- Two jobs inside a dry pressure hull: steady the free end of the electronics tray, and hold the camera's tilt servo out in the dome.
- Datum: the tray's front edge, on the hull's axis. The tray's top lies on the axis; it is 142 mm wide and 3.04 mm thick, with M3 threads 8 mm behind the edge, 30 mm to starboard and 12 mm to port.
- Tube bore: 152.4 mm. From 1 mm ahead of the datum a cap narrows it, to 100 mm at the dome.
- Tilt axis: crosswise, 104 mm ahead.
- Servo: case 23.5 × 8 mm. Its ears bear on a plane 22 mm to port, with screws 6.5 mm ahead of the tilt axis and 22 mm behind it.
- Dome: inner radius 50 mm, centred 76 mm ahead.
- A leak probe, 12 × 5 mm, goes at the bottom, 0.7 mm above the tube's floor.
- Load carried: some 30 g on the arm. The tray, with battery and boards some 2.5 kg centred 164 mm behind the datum, is bolted only at its rear end, 375 mm behind the datum. So its front end rests on the ring with up to 2.5 × 9.81 × 211 / 375 = 14 N. 100 a year.

A ring for the tube and a long arm for the servo would be two parts and a joint if machined. Printed in PA12 powder they are one.

The ring is 151.4 mm across, which leaves 0.5 mm to the bore all round, so it slides in with the tray. It is 8 mm wide and 2.5 mm thick, slotted for the tray and stiffened by a crossbar. Its lower rim is wide enough to carry the leak probe. A 4 mm pad takes the two M3 screws. The ring stands on its lowest point under the tray's 14 N. It is weakest beside the tray's slot, where 4.1 mm of its width is left: 0.11 × 14 N × 72 mm = 111 N·mm on 2.5 × 4.1² / 6 = 7.0 mm³ gives 16 MPa, about a third of what PA12 bears.

The arm reaches about 115 mm past the ring. Camera and servo weigh only 0.3 N, so I size it for steadiness: 7.5 mm thick and 18 mm deep at its tip. The servo's window leaves at least 4.8 mm of material above and below. The arm's end comes closest to the dome, so its corners are rounded to 6 mm, and it clears the acrylic by a little over 1 mm.

CAD program (build123d, mm):

```python
"""Camera mount. Steadies the tray's front end in the tube, and carries the tilt servo.

x runs forward, y to port and z up from the hull's axis; the tray's front edge, the brief's datum, lies at x = 604."""

from build123d import *

CLEARANCE = {2: 2.4, 2.5: 2.9, 3: 3.4, 4: 4.5, 5: 5.5, 6: 6.6}  # ISO 273
AFT_X = 213
CAP_FLANGE = 12
TUBE_LENGTH = 412
TUBE_BORE = 152.4
FRONT_LENGTH = 28
DOME_SKIRT = 15
TUBE_X = AFT_X + CAP_FLANGE
FRONT_X = TUBE_X + TUBE_LENGTH
DOME_X = FRONT_X + FRONT_LENGTH + DOME_SKIRT
CAMERA_X = DOME_X + 28  # the tilt axis lies well forward in the dome, so that the camera sees further upward
TRAY_T = 3.04
TRAY_W = 142
TRAY_SPAN = (272, 604)
MOUNT_X, MOUNT_RING_X, MOUNT_SCREWS = 590, 601, [(596, -30), (596, 12)]
SERVO_Y = 22
SERVO_CASE = (23.5, 8)
SERVO_EARS = (6.5, -22)
SERVO_ARM = (10.5, 9, 7.5)


def plain(at, along, d, depth, **more):
    """A drilled hole; depth is that of its full diameter."""
    return dict(at=tuple(at), along=tuple(along), d=d, depth=depth, **more)


def drill(holes):
    """Takes the holes out of the piece that is being built, threads at their major diameter."""
    for h in holes:
        r = h.get("ream", h["d"]) / 2
        mouth = [(r, 0)]
        if "tap" in h:
            mouth = [(h["tap"] / 2, 0), (h["tap"] / 2, h["tap_depth"]), (r, h["tap_depth"])]
        if "countersink" in h:
            mouth = [(h["countersink"] / 2, 0), (r, h["countersink"] / 2 - r)]
        points = [(0, 0), *mouth, (r, h["depth"]), (0, h["depth"] + 0.6 * r)]
        cutter = Solid.revolve(Face(Wire.make_polygon([(x, 0, z) for x, z in points])), 360, Axis.Z)
        add(Plane(h["at"], z_dir=h["along"]) * cutter, mode=Mode.SUBTRACT)


def outline(points, plane=Plane.XZ, rounded=None):
    """A closed sketch through the points; rounded: {index of a corner: radius}."""
    with BuildSketch(plane) as sketch:
        Polygon(*points, align=None)
        for k, r in (rounded or {}).items():
            fillet(sketch.vertices().sort_by_distance((*points[k], 0))[0], r)
    return sketch.sketch


def block(x=(-50, 800), y=(-200, 200), z=(0, 330)):
    return Solid.make_box(x[1] - x[0], y[1] - y[0], z[1] - z[0], Plane((x[0], y[0], z[0])))


r, wall = TUBE_BORE / 2 - 0.5, MOUNT_RING_X
with BuildPart() as mount:
    with BuildSketch(Plane.YZ.offset(wall)):
        Circle(r)
        Circle(r - 8, mode=Mode.SUBTRACT)
        with Locations((0, 0)):
            Rectangle(2 * r - 8, 10, align=(Align.CENTER, Align.MIN))
    extrude(amount=2.5)
    add(block((TRAY_SPAN[1] - 20, wall + 3), (-TRAY_W / 2 - 0.5, TRAY_W / 2 + 0.5), (-TRAY_T - 0.4, 0)), mode=Mode.SUBTRACT)
    add(block((MOUNT_X + 1, wall + 1), (-38, SERVO_Y + SERVO_ARM[2]), (0, 4)))
    reach, half, thick = SERVO_ARM
    arm = [(MOUNT_X + 2, 0), (wall + 6, 0), (wall + 30, -11), (CAMERA_X + reach, -half), (CAMERA_X + reach, half), (MOUNT_X + 2, 14)]
    extrude(outline(arm, Plane.XZ.offset(-SERVO_Y), {3: 6, 4: 6}), amount=thick, dir=(0, 1, 0))
    nose = CAMERA_X + SERVO_CASE[1] / 2
    add(block((nose - SERVO_CASE[0] - 0.3, nose + 0.3), (0, 60), (-SERVO_CASE[1] / 2 - 0.3, SERVO_CASE[1] / 2 + 0.3)), mode=Mode.SUBTRACT)
    drill([plain((*at, 4), (0, 0, -1), CLEARANCE[3], 4) for at in MOUNT_SCREWS] + [plain((CAMERA_X + x, SERVO_Y, 0), (0, 1, 0), 1.7, 8.5) for x in SERVO_EARS])

result = mount.part
```
